We need the beam that ties the left and right running gear together, inside a sheet-metal box. Two go in each machine, 24 a year.

It is welded between two flat end pieces whose facing sides are 608 mm apart. Each end piece has a 6 mm hole on the beam's axis. Its axis runs 19 mm above the box's floor; a water pipe crosses 35 mm above the floor. At each end, M8 nuts sit 25 mm to either side of the axis; the socket that tightens them is 18 mm across outside.

The worst case is the rear beam when the machine is lifted by its handle. Two posts, welded to its side 86 mm left and right of the middle, each bring 125 N upward and 25 Nm of twist, which runs out to the nearer end. The box is dry inside, but condensation is possible.

Twist and bending come together, so I want a closed section; an open channel of the same weight would wind up. Square tube also gives the posts a flat side to weld to.

The sockets leave 32 mm of width. The pipe passes 16 mm above the axis, and so leaves 32 mm of height. Tube of 25 × 25 × 2 mm fits both. Bending is 125 N × 218 mm = 27 Nm, over 1,268 mm³ that is 21 MPa. Twist adds 25 Nm / (2 × 23² × 2 mm) = 12 MPa of shear. Both are low even for 6061 softened by welding.

The piece is sawn square to 608 mm and has no holes of its own: those in the end pieces let the air out in welding and the acid out after anodising. It is 6061-T6, which welds well to end pieces of the same alloy, and is anodised after welding.

The model, in FreeCAD:

```python
"""Cross member. x runs along it and z up; the origin is the middle of its axis, 19 mm above the box's floor."""

import FreeCAD as App
import Part
from FreeCAD import Vector

SHEET = 2
BOX_L = 624
CROSS_TUBE = 25
TAB_T = 6
CROSS_L = BOX_L - 2 * SHEET - 2 * TAB_T


def make_cross_member():
    outer = Part.makeBox(CROSS_L, CROSS_TUBE, CROSS_TUBE,
                         Vector(-CROSS_L / 2, -CROSS_TUBE / 2, -CROSS_TUBE / 2))
    long_edges = [e for e in outer.Edges if e.Length > CROSS_L / 2]
    outer = outer.makeFillet(SHEET, long_edges)

    bore = CROSS_TUBE - 2 * SHEET
    inner = Part.makeBox(CROSS_L, bore, bore, Vector(-CROSS_L / 2, -bore / 2, -bore / 2))
    return outer.cut(inner)


result = make_cross_member()
Part.show(result)
```
